- Carries the inner face of a rubber track beside the teeth of a drive sprocket, and helps to centre the track. This is the pin on the hull side; a drilled pin sits opposite.
- Sprocket: disc 15.9 mm thick, with ten 6.6 mm holes on a radius of 77.5 mm. The track's inner face runs at radius 89.5 mm.
- Guide lugs on the track begin 31 mm from the disc's middle plane.
- An M6 screw comes from the far side and stands 11 mm out of the disc.
- Load: up to 440 N toward the sprocket's axis, in mud and grit.
- 400 a year.

The track runs 12 mm outside the hole circle, so the pin is Ø24. It is turned from C45 bar, which stands the grit better than aluminium.

The lugs leave 31 − 8 = 23 mm beside the disc. A pin 18 mm long gives the band a broad seat and stays 5 mm clear of them. A separate nut on its end would use up that gap, so the pin is its own nut, tapped M6 right through. The screw has 11 mm of thread in it.

The clamped face carries the load by friction: about 6 kN of preload at 0.15 holds 900 N, twice what is asked. The free end has a 1.5 mm chamfer, so that a lug which touches it slides past. The seat end has only 0.5 mm, to keep the face wide.

CAD program (CadQuery, mm):

```python
"""Inner sprocket pin. The pins carry the band on both sides of the teeth, and keep it centred between its guide lugs."""

import cadquery as cq

CLEAR = {2: 2.4, 2.5: 2.9, 3: 3.4, 4: 4.5, 5: 5.5, 6: 6.6, 8: 9, 10: 11}
PIN_D = 24
PIN_LONG = 18

threaded = True

pin = (
    cq.Workplane("XY")
    .circle(PIN_D / 2)
    .extrude(PIN_LONG)
    .faces("<Z")
    .chamfer(0.5)
    .faces(">Z")
    .chamfer(1.5)
    .faces(">Z")
    .workplane()
    .hole(6 if threaded else CLEAR[6])
)

result = pin
```
